This is the top half of a small four-rotor flying toy's body, 200,000 a year. It covers a 26 × 30 mm circuit board with parts and leads up to height 35.4, and stops four 7 mm motors from rising. Heights are from the ground and distances run along four arms at 90°. The seam with the lower half is 42 mm across the waist, 10.4 mm wide at 51, 17.6 mm at 66.5, and ends at 77.4; it climbs from height 26.5 at 20 to 28.7 at 62. Screws of 1.4 mm rise through 3.1 mm seats at 34 and 74.7, floors at 26.2 and 24.6. Motor tops are at 60.4, height 28.8, with 4 mm pinions; 10.7 mm gears turn at 67.2, heights 30.3 to 32.1. The shell must lift off over both. Blades sweep above height 38 beyond 24 mm. A switch lever, 2.5 × 2.4 mm with 2.5 mm travel, points rearward between two arms at height 33.1. Motor heat must escape.

The shell has to be light and drop straight on, so it is one ABS moulding with a 0.9 mm wall, thickened to 1.15 mm round the gate on the crown.

Each head has a drop-shaped well round its gear pair. The well's floor starts 0.15 mm above the motor. Its 5.2 mm hole passes the 4 mm pinion yet overlaps the 7 mm can, which holds the motor down. An 11.6 mm opening passes the gear.

Eight 3 mm bosses hang from the roof into the lower half's seats, so they locate the shell as well as take the screws. Their pilots are 1.1 mm.

Four vents on each flank of every arm are notched from above, so they need no slides. Only the 5.6 × 2.9 mm switch window needs one. It leaves 0.6 mm beyond the 5 mm that the lever sweeps. A 0.1 mm gap at the seam keeps the halves from fouling before the bosses seat.

The model, in build123d:

```python
"""Upper shell."""

import functools
import math
from build123d import *

ROTOR_SPACING = 95
ROTOR_X = ROTOR_SPACING / math.sqrt(2)  # along the arm
ARMS = {"front right": 45, "front left": 135, "rear left": 225, "rear right": 315}
MODULE = 0.3
GEAR_TEETH, PINION_TEETH = 34, 11
MOTOR_X = ROTOR_X - MODULE * (GEAR_TEETH + PINION_TEETH) / 2
MOTOR_TOP = 28.8
SKIN_ROWS = [
    (0, 14.8, 14.8, 40, 19, 0.7, 0.66),
    (2, 17.2, 12.7, 40, 19, 0.68, 0.66),
    (8, 21, 10.7, 39.7, 19.1, 0.63, 0.66),
    (17, 26, 8.9, 38.8, 19.4, 0.56, 0.66),
    (27, 31, 7.7, 37.4, 20.2, 0.5, 0.66),
    (36, 37, 6.7, 35.6, 21.3, 0.53, 0.69),
    (44, 44, 5.8, 33.9, 22.3, 0.56, 0.72),
    (51, 51, 5.2, 32.5, 23.1, 0.6, 0.73),
    (56, 56, 5.6, 31.9, 23.5, 0.64, 0.73),
    (61, 61, 7.6, 31.5, 23.7, 0.7, 0.72),
    (66, 66.5, 8.8, 31.4, 23.8, 0.74, 0.7),
    (70, 72, 7.7, 31.3, 23.8, 0.74, 0.7),
    (72, 76, 4.4, 31.2, 23.8, 0.72, 0.7),
    (72.5, 77.4, 0, 31.2, 23.8, 0.7, 0.7),
]
BELLY_FULLNESS = (0.5, 0.42)
INNER_EASE = ((0, -0.015), (9, -0.015), (17, 0), (52, 0), (64, 0.1), (73, 0.08))  # along the arm, and how much less full the back is inside, for an even wall
GATE_PAD = ((0, 0.25), (9, 0.25), (17, 0), (73, 0))  # the crown is this much thicker round the gate
SEAM = ((20, 26.5), (62, 28.7))  # radius and height where the seam starts and stops rising
SEAM_GAP, RIM_BAND, RIM_DRAFT = 0.1, 0.5, 3
WALL = 0.9
DRAFT = 1
TAPER = math.tan(math.radians(DRAFT))
SKY = 45  # above both shells
VENT_X, VENT_PITCH, VENT_COUNT, VENT_W, VENT_SILL = 27.5, 1.9, 4, 1.1, 29.7
VENT_BACK, VENT_STEP = 6.4, 0.42  # from the arm's middle to the first vent's back, and less for each further one
WELL_R, WELL_NOSE_R = 5.9, 3.3
WELL_WALL = 4.7  # how far the well's wall and floor reach from the motor's axis
LIP_R, LIP_Z = 2.6, (MOTOR_TOP + 0.15, MOTOR_TOP + 1)  # keeps the motor in its pod
WINDOW_W, WINDOW_H, WINDOW_Z = 5.6, 2.9, 33.2
PILOT_D = 1.1
BOSS_D = 3
TOWER_X, TOWER_SEAT = 34, 25.2  # the shell screw's place along the arm, and its head's seat
SEAT_T = 1
NOSE_PILOT = 29.6
GUARD_SEAT = 23.6
GUARD_SCREW = 7.5
BOARD_L = 30
SWITCH_Y = -13.8
SWITCH_SIZE = (9.2, 4.4, 3.8)
LEVER_SIZE = (2.5, 3.3, 2.4)


def polar(radius, angle):
    return radius * math.cos(math.radians(angle)), radius * math.sin(math.radians(angle))


def between(rows, x):
    """The value at x on the straight lines through rows of (x, value)."""
    (x0, v0), (x1, v1) = next((a, b) for a, b in zip(rows, rows[1:]) if b[0] >= x or b == rows[-1])
    return v0 + (v1 - v0) * (x - x0) / (x1 - x0)


def turned(profile, x=0, y=0):
    """A round boss or hole about the vertical through x, y, from its (radius, z) corners."""
    with BuildPart() as solid:
        with BuildSketch(Plane.XZ):
            with BuildLine():
                Polyline((0, profile[0][1]), *profile, (0, profile[-1][1]), close=True)
            make_face()
        revolve()
    return solid.part.moved(Location((x, y, 0), 77))


def drafted(x, y, width, length, root, tip, draft=DRAFT):
    """A rib or pocket, width by length at the height root, that narrows toward the height tip."""
    with BuildPart() as solid:
        with BuildSketch(Plane.XY.offset(root)):
            with Locations((x, y)):
                Rectangle(width, length)
        extrude(amount=abs(tip - root), dir=(0, 0, math.copysign(1, tip - root)), taper=draft)
    return solid.part


def seam_z(radius):
    (r0, z0), (r1, z1) = SEAM
    return z0 + (z1 - z0) * (min(radius, r1) - r0) / (r1 - r0)


def beyond_seam(side, gap=0):
    """All that lies above (1) or below (-1) the seam."""
    far = 200
    with BuildPart() as space:
        with BuildSketch(Plane.XZ):
            with BuildLine():
                Polyline(*[(r, seam_z(max(r, 10)) + gap) for r in (0, 10, SEAM[1][0], far)], (far, side * far), (0, side * far), close=True)
            make_face()
        revolve()
    return space.part.moved(Location((0, 0, 0), 23))


def faired(rows, ghosts, steps=3):
    """Rows at finer steps on a cubic spline through the given ones, each with its slope; ghosts(rows) adds one row before and one after."""
    poles = rows
    for _ in range(40):
        g = ghosts(poles)
        poles = [tuple(b + v - (a + 4 * b + c) / 6 for v, a, b, c in zip(row, *g[k:k + 3])) for k, row in enumerate(rows)]
    g, fine = ghosts(poles), []
    for i in range(steps * (len(rows) - 1) + 1):
        k = min(i // steps, len(rows) - 2)
        t = i / steps - k
        blend = lambda *weights: [sum(w * v for w, v in zip(weights, column)) for column in zip(*g[k:k + 4])]
        row = blend((1 - t) ** 3 / 6, t ** 3 / 2 - t * t + 2 / 3, (-t ** 3 + t * t + t) / 2 + 1 / 6, t ** 3 / 6)
        fine.append((row, blend(-(1 - t) ** 2, 3 * t * t - 4 * t, -3 * t * t + 2 * t + 1, t * t)))
    return fine


@functools.cache
def skin_ribs():
    """The skin's rows, mirrored at the waist and at the tip; each rib ends with the seam's outward normal."""
    mirrored = lambda r: [(r[1][0], r[1][2], r[1][1], *r[1][3:]), *r, (*r[-2][:2], -r[-2][2], *r[-2][3:])]
    return [(*row, Vector(-way[2], way[1]).normalized()) for row, way in faired(SKIN_ROWS, mirrored)]


@functools.cache
def skin(side, inset=0):
    """The solid back (1) or belly (-1) of the airframe, which runs on past the seam: half an arm lofted through its ribs, mirrored and repeated."""
    base, lean, sections = (24 if side > 0 else 32), math.tan(math.radians(RIM_DRAFT)), []
    for ridge_x, x, y, top, belly, crown, flank, normal in skin_ribs():
        ease, pad = (between(rows, ridge_x) if inset else 0 for rows in (INNER_EASE, GATE_PAD))
        crown, flank = (crown - ease, flank - ease) if side > 0 else BELLY_FULLNESS
        ridge = Vector(ridge_x, 0, (top - pad if side > 0 else belly) - side * inset)
        rim = Vector(x, y, seam_z(math.hypot(x, y))) - normal * inset
        out = Vector(rim.X - ridge.X, rim.Y)
        rise = Vector(0, 0, side) - out.normalized() * lean
        band = rim + rise * RIM_BAND
        dome = Edge.make_bezier(ridge, ridge + out * crown, band + rise * flank * abs(ridge.Z - band.Z), band)
        sections.append(Wire([dome, Edge.make_line(band, rim - rise * abs(rim.Z - base))]))
    half = Shell.make_loft(sections).faces()
    faces = [face.rotate(Axis.Z, angle) for face in [*half, *(f.mirror(Plane.XZ) for f in half)] for angle in ARMS.values()]
    outline = [e for face in faces for e in face.edges() if abs((e @ 0.5).Z - base) < 1e-4]
    solid = Solid(Shell([*faces, Face(Wire(outline))]))
    return solid.fix()


def on_arms(*features):
    """Features of the arm that points along x, on all four arms."""
    return [feature.rotate(Axis.Z, angle) for feature in features for angle in ARMS.values()]


def drop_outline(z, more=0):
    """The drop-shaped outline round gear and pinion."""
    big, small = WELL_R + more, WELL_NOSE_R + more
    touch = math.degrees(math.acos((small - big) / (ROTOR_X - MOTOR_X)))
    (bx, by), (sx, sy) = polar(big, touch), polar(small, touch)
    with BuildSketch(Plane.XY.offset(z)) as outline:
        with BuildLine():
            ThreePointArc((ROTOR_X + bx, -by), (ROTOR_X + big, 0), (ROTOR_X + bx, by))
            Line((ROTOR_X + bx, by), (MOTOR_X + sx, sy))
            ThreePointArc((MOTOR_X + sx, sy), (MOTOR_X - small, 0), (MOTOR_X + sx, -sy))
            Line((MOTOR_X + sx, -sy), (ROTOR_X + bx, -by))
        make_face()
    return outline.sketch


def roof_z(x):
    """The underside of the upper shell's ridge, at x along an arm."""
    return min(skin_ribs(), key=lambda rib: abs(rib[0] - x))[3] - WALL


def screw_boss(x, z, end):
    """A boss that hangs from the roof down to z, with lead-ins; its pilot hole cores it up to end."""
    r, pilot = BOSS_D / 2, PILOT_D / 2
    with BuildPart() as boss:
        add(turned([(r - 0.25, z), (r, z + 0.25), (r + (SKY - z) * TAPER / 1.5, SKY)], x))
        add(turned([(pilot + 0.2, z), (pilot + 0.03, z + 0.2), (pilot + 0.03 - (end - z) * TAPER * 0.55, end)], x), mode=Mode.SUBTRACT)
    return boss.part


@functools.cache
def upper_hollow():
    """The room under the upper shell, with the way for the switch's lever, less its bosses and the wells round the pinions."""
    with BuildPart() as well_wall:
        extrude(drop_outline(LIP_Z[0], WALL), amount=5, taper=-DRAFT)
        add(drafted(MOTOR_X, 0, 2 * WELL_WALL, 20, SKY, LIP_Z[0] - 1), mode=Mode.INTERSECT)
    lever_tip = SWITCH_Y - SWITCH_SIZE[1] / 2 - LEVER_SIZE[1]
    with BuildPart() as hollow:
        add(skin(1, WALL))
        add(drafted(0, lever_tip + 0.85, WINDOW_W - 0.3, 2, SEAM[0][1] + 2, WINDOW_Z - WINDOW_H / 2 + 0.3, 0.6))
        add(on_arms(well_wall.part), mode=Mode.SUBTRACT)
        add(beyond_seam(-1, SEAM_GAP))
        add(on_arms(screw_boss(TOWER_X, TOWER_SEAT + SEAT_T, roof_z(TOWER_X)), screw_boss(ROTOR_X + GUARD_SCREW, GUARD_SEAT + SEAT_T, NOSE_PILOT)), mode=Mode.SUBTRACT)
    return hollow.part


@functools.cache
def upper_openings():
    """Gear wells and vents."""
    with BuildPart() as well:
        extrude(drop_outline(LIP_Z[1]), amount=4, taper=-DRAFT)
        with BuildSketch(Plane.XY.offset(LIP_Z[1])):  # open right through, so that the shell lifts off over both gears
            with Locations((MOTOR_X, 0)):
                Circle(LIP_R)
            with Locations((ROTOR_X, 0)):
                Circle(WELL_R - 0.1)
        extrude(amount=MOTOR_TOP - LIP_Z[1])
    vents = []
    for k in range(VENT_COUNT):
        with BuildPart() as vent:  # a notch from above, round at its back and its sill
            with BuildSketch(Plane.XY.offset(VENT_SILL - 0.5)):
                SlotOverall(5, VENT_W - 0.05, rotation=90)
            extrude(amount=7, taper=-0.5)
            with BuildSketch(Plane.XZ):
                with Locations((0, VENT_SILL + 5)):
                    SlotOverall(10, VENT_W + 0.2, rotation=90)
            extrude(amount=2.8, both=True, mode=Mode.INTERSECT)
        right = vent.part.moved(Location((VENT_X + k * VENT_PITCH, VENT_BACK - k * VENT_STEP + 2.5, 0)))
        vents += [right, right.mirror(Plane.XZ)]
    return on_arms(well.part, *vents)


def switch_window(length=8):
    """The opening for the switch's lever, drafted toward the rear."""
    with BuildPart() as window:
        with BuildSketch(Plane.XZ.offset(BOARD_L / 2 + 1)):
            with Locations((0, WINDOW_Z)):
                RectangleRounded(WINDOW_W, WINDOW_H, 0.3)
        extrude(amount=length, taper=-DRAFT)
    return window.part


with BuildPart() as shell:
    add(skin(1))
    add(upper_hollow(), mode=Mode.SUBTRACT)
    add([*upper_openings(), switch_window()], mode=Mode.SUBTRACT)

result = shell.part
```
